Each hinged wing of a floor scraper tilts up about a horizontal pin, which carries the wing's support at its front and a lever at its rear. Taking the support's rear face as zero, the steel support is 19 mm thick with a 50.3 mm hole; two bronze bushes of 50 mm bore lie from 0.5 to 40.5 mm and from 142.5 to 182.5 mm behind it, the first with its flange close to the support; and the 12.7 mm lever, with a double-D hole for a 34.9 mm shaft with flats 26 mm apart, begins 183 mm behind it. The wing bends the pin with up to 2.4 kN m, the lever twists it with up to 0.5 kN m, slurry surrounds it, and the yearly need is 160.

Bending is greatest where the pin enters the front bush. At 49.88 mm diameter the stress is 2.4 kN m / 12,180 mm³, about 195 MPa, so I use S355, which also welds to the support. The diameter leaves 0.12 mm of running play in the bushes.

The front end stands 12 mm out of the support, which gives room for a weld all round. There is no weld behind, because the bush's flange runs there.

The rear end steps down to 34.9 mm with two milled flats, so the lever is turned by shape and not by friction. This end is 12.3 mm long, 0.4 less than the lever is thick. A washer and a bolt in the 26 mm deep M12 hole therefore clamp the lever against the shoulder.

The pin is turned from bar, milled, and zinc plated with its welded support.

The model, in CadQuery:

```python
"""Flap pin. Its rear end lies on z = 0 and z points forward; the support's rear face is at z = 195.3."""

import cadquery as cq

T13 = 12.7
T19 = 19.05
BAR_D = 34.925
FLATS = 26
SLIDE_Y = 525
SLEEVE_D = 57.15
FLAP_BUSH = (50, 58, 40, 66, 4)
BEAM_W = 152.4
BEAM_Y = SLIDE_Y + SLEEVE_D / 2
BLADE_Y = BEAM_Y + BEAM_W
FLAP_PIN_D = 49.88
FLAP_SLEEVE_L = 174
FLAP_PLAY = 0.5
FLAP_Y = BLADE_Y + 12 - FLAP_SLEEVE_L  # rear end of the tube that holds the two bushes
LEVER_Y = FLAP_Y - FLAP_BUSH[4] - FLAP_PLAY - T13
SUPPORT_Y = FLAP_Y + FLAP_SLEEVE_L + FLAP_BUSH[4] + FLAP_PLAY

FLAP_PIN_L, FLAP_DRIVE_L = SUPPORT_Y + T19 + 12 - LEVER_Y - 0.4, T13 - 0.4

r, drive = FLAP_PIN_D / 2, BAR_D / 2
pin = (
    cq.Workplane("XZ")
    .polyline([
        (6, 0), (drive - 1, 0), (drive, 1), (drive, FLAP_DRIVE_L),
        (r - 1, FLAP_DRIVE_L), (r, FLAP_DRIVE_L + 1),
        (r, FLAP_PIN_L - 1), (r - 1, FLAP_PIN_L), (0, FLAP_PIN_L),
        (0, 26), (6, 26),
    ])
    .close()
    .revolve(360, (0, 0, 0), (0, 1, 0))
)
flats = (
    cq.Workplane("XY")
    .pushPoints([(FLATS / 2 + 5, 0), (-FLATS / 2 - 5, 0)])
    .rect(10, BAR_D)
    .extrude(FLAP_DRIVE_L)
)

result = pin.cut(flats)
```
